- Carries the ejector and valve block of a vacuum gripper, on the sloping front of the gripper's frame.
- Datum: the middle of the block's base.
- Block: 2.6 kg, base 330 × 80 mm, four M5 screws at ±156 and ±30 mm. It must come off from above.
- Support: three aluminium tubes, 16 mm in diameter with 2 mm walls, whose tops lie in one plane. One passes under the datum; the others cross the shelf's middle line 251 mm to each side and spread outward at 24°.
- Joined to the tubes for good.
- Load: the block at 2 g, about 51 N, in any direction.
- 400 a year.

The tubes' 2 mm walls are too thin for threads, and the block is shorter than the distance between the outer tubes. A flat plate across all three solves both.

It is 580 mm long. The outer tubes spread as they run under it, so their far edges lie about 280 mm from the middle; 290 mm each way still covers them and leaves room to weld. A width of 90 mm gives the block's base 5 mm at each side.

The plate is 6.35 mm thick for the sake of the screws: the four M5 threads go right through and hold over more than one diameter, so no nuts are needed underneath. Bending hardly counts. All 51 N midway between two tubes makes 3.2 N m, or 5 MPa.

It is laser-cut from 6061-T6, which welds to the tubes. The edges are chamfered, and the threads are tapped in a jig. It is coated with the welded frame.

CAD program (FreeCAD, mm):

```python
"""Valve shelf. Its underside, which lies on the tubes, is z = 0; the brief's datum is the middle of its top, at z = SHELF_T."""

import FreeCAD as App
import Part
from FreeCAD import Vector

SHELF_T = 6.35
EJECTOR_SCREWS = [(x, y) for x in (-156, 156) for y in (-30, 30)]


def valve_shelf_blank():
    blank = Part.makeBox(580, 90, SHELF_T, Vector(-290, -45, 0))
    corners = [e for e in blank.Edges if e.BoundBox.ZLength > SHELF_T / 2]
    return blank.makeFillet(6, corners)


screws = [Part.makeCylinder(5 / 2, SHELF_T + 2, Vector(x, y, -1)) for x, y in EJECTOR_SCREWS]
shelf = valve_shelf_blank().cut(screws)

result = shelf
Part.show(result)
```
